In a pool cleaner's water turbine, five hinged vanes stand between two side discs. One disc is part of the rotor. This one closes the other side and also drives a slow steering train.

Positions are along the shaft, from the middle of the vanes.
- Shaft: 6 mm steel, fixed, running wet at 360 rpm without grease.
- Rotor: its end at +24 mm is a five-sided socket, 11.8 mm from axis to flat, tapering inward by 0.6°. Up to 0.1 N m passes through it at stall.
- Vanes: hinged 18 mm from the axis, with 3.25 mm bores at this end.
- Chamber wall: +28 to +30.5 mm, with a 19 mm opening.
- Steering gear: 36 teeth of module 1, shifted inward by 0.3 of the module, from +38.5 to +46 mm, 24 mm off the axis. The ratio is 3:1.
- The next gear on the shaft begins at +47.3 mm.
- It must go on by hand, without tools; 30,000 a year.

The socket already offers five flats, so a matching pilot can take the torque. It enters 9 mm, with 0.08 mm of clearance at each flat and 1.5° of taper, and pushes in by hand. Nothing locks it there. The neighbouring gear, 0.2 mm from its end, keeps it from backing out.

The disc is 80 mm across and 2.5 mm thick. Its five vane pins are 3 mm thick and only 7 mm long, so all five find their bores easily as the disc is closed on.

An 18 mm hub fills the chamber's opening to within 0.5 mm all round. Beyond it stands a 12-tooth pinion for the 3:1 step, 9.3 mm long to cover its mate's full width. Its teeth are shifted outward by 0.3 of the module to match, which thickens their roots.

Acetal suits teeth, pins and the wet bore alike, so one moulding does all three jobs.

The part in CadQuery (millimetres):

```python
"""Turbine disc."""

import math
import cadquery as cq

WALL = 2.5
DRAFT = 0.6
PLAY = 0.25  # on the diameter of moulded running fits
SHAFT_D = 6
ROTOR_R = 40
ROTOR_X = 24
SOCKET_R = 11.8
ROTOR_HUB_R = 9
VANES = 5
VANE_PIVOT = 18
VANE_PIN_D = 3
VANE_PIN_LS = (16, 7)
PRESSURE_ANGLE = 20
BACKLASH = 0.16
STEP_M = 1
STEP_PINION = 12
STEP_SHIFT = 0.3
STEP_X = 38.5
STEP_PITCH = 8.8
STEP_PLAY = 0.2


def tan(angle):
    return math.tan(math.radians(angle))


def polar(radius, angle):
    return radius * math.cos(math.radians(angle)), radius * math.sin(math.radians(angle))


def ruled(*wires):
    return cq.Workplane(obj=cq.Solid.makeLoft(list(wires), True))


def running_bore(start, waist, end, shaft_d=SHAFT_D):
    """A gear's bore for the shaft: narrowest at waist, where the mould's pins meet, with a lead-in at each mouth."""
    radius = (shaft_d + PLAY) / 2

    def mouth(z, outward):
        wide = radius + abs(z - waist) * tan(DRAFT)
        return [(wide, z - outward * 0.4), (wide + 0.4, z), (0, z)]

    return lathed([(radius, waist), *mouth(end, 1), *reversed(mouth(start, -1))])


def lathed(corners):
    """An outline (radius, z) revolved about z."""
    return cq.Workplane("XZ").polyline(corners).close().revolve(360, (0, 0), (0, 1))


def gear(module, teeth, z, shift=0, inset=0, tip=1, root=1.25, backlash=BACKLASH):
    """The outline of a spur gear at height z, with a tooth on +x, offset inward by inset."""
    pitch_r, angle = module * teeth / 2, math.radians(PRESSURE_ANGLE)
    base_r = pitch_r * math.cos(angle)
    tip_r, root_r = pitch_r + (shift + tip) * module - inset, pitch_r + (shift - root) * module - inset
    thickness = module * (math.pi / 2 + 2 * shift * math.tan(angle) - backlash / 2) - 2 * inset / math.cos(angle)

    def flank(radius, side, tooth):
        roll = math.acos(base_r / max(radius, base_r))
        half = thickness / 2 / pitch_r + math.tan(angle) - angle - math.tan(roll) + roll
        return polar(radius, 360 * tooth / teeth + side * math.degrees(half))

    foot_r = max(root_r, base_r)
    middle_r = foot_r + (tip_r - foot_r) * 0.45
    profile = cq.Workplane("XY", origin=(0, 0, z)).moveTo(*flank(root_r, -1, 0))
    for tooth in range(teeth):
        if foot_r > root_r:
            profile = profile.lineTo(*flank(foot_r, -1, tooth))
        profile = (
            profile.threePointArc(flank(middle_r, -1, tooth), flank(tip_r, -1, tooth))
            .lineTo(*flank(tip_r, 1, tooth))
            .threePointArc(flank(middle_r, 1, tooth), flank(foot_r, 1, tooth))
        )
        if foot_r > root_r:
            profile = profile.lineTo(*flank(root_r, 1, tooth))
        profile = profile.lineTo(*flank(root_r, -1, tooth + 1))
    return profile.close().val()


DISC_END = STEP_X + STEP_PITCH - STEP_PLAY
DISC_BORE = (STEP_X - 0.7 - WALL, STEP_X + 2, DISC_END)


def pentagon(flat_r, corner_r, z, inset=0):
    """The outline of the rotor's drum at height z, with a flat under each vane, offset inward by inset."""
    radius = (flat_r - inset) / math.cos(math.pi / VANES)
    points = [cq.Vector(*polar(radius, (corner + 0.5) * 360 / VANES), z) for corner in range(VANES)]
    wire = cq.Wire.makePolygon(points, close=True)
    return wire.fillet2D(corner_r - inset, wire.Vertices())


def drum(height, draft, inset=0):
    """The drum's outline extruded down from the disc; it narrows on the way by draft, or widens if that is negative."""
    flat_r, corner_r = SOCKET_R - 0.08, 4
    return ruled(
        pentagon(flat_r, corner_r, ROTOR_X, inset),
        pentagon(flat_r, corner_r, ROTOR_X - height, inset + height * tan(draft)),
    )


def vane_pin(root, length, diameter):
    """A vane's pin, standing on a side disc at root and pointing toward the other."""
    way = -math.copysign(1, root)
    tip, tip_r = root + way * length, diameter / 2 - length * tan(DRAFT)
    return lathed([(0, root), (diameter / 2, root), (tip_r, tip - way), (tip_r - 0.8, tip), (0, tip)])


def step_pinion(start, end, inset=0):
    """A pinion of the steering train, from its root to its free end."""
    return ruled(*[gear(STEP_M, STEP_PINION, z, STEP_SHIFT, inset + (z - start) * tan(DRAFT)) for z in (start, end)])


def make_turbine_disc():
    """The other side disc, with the vanes' short pins and the steering pinion. The drum drives its pilot, and the gears beside it keep it on."""
    face, (inside, waist, end), shoulder = ROTOR_X + WALL, DISC_BORE, DISC_BORE[0] + WALL
    outer = [(0, shoulder), (ROTOR_HUB_R - 0.1, shoulder), (ROTOR_HUB_R + 0.05, face), (ROTOR_R - 0.05, face), (ROTOR_R, ROTOR_X)]
    inner = [(ROTOR_HUB_R - 2.4, ROTOR_X), (ROTOR_HUB_R - 2.6, inside), (0, inside)]
    depth = VANE_PIN_LS[1] + 2
    pin = vane_pin(ROTOR_X, VANE_PIN_LS[1], VANE_PIN_D).val()
    pins = cq.Workplane("XY").polarArray(VANE_PIVOT, 0, 360, VANES).eachpoint(lambda place: pin.moved(place))
    return (
        drum(depth, 1.5)
        .cut(drum(depth, -1, 1.9))
        .union(lathed(outer + inner))
        .union(pins)
        .union(step_pinion(shoulder, end))
        .cut(running_bore(inside, waist, end))
    )


result = make_turbine_disc()
```
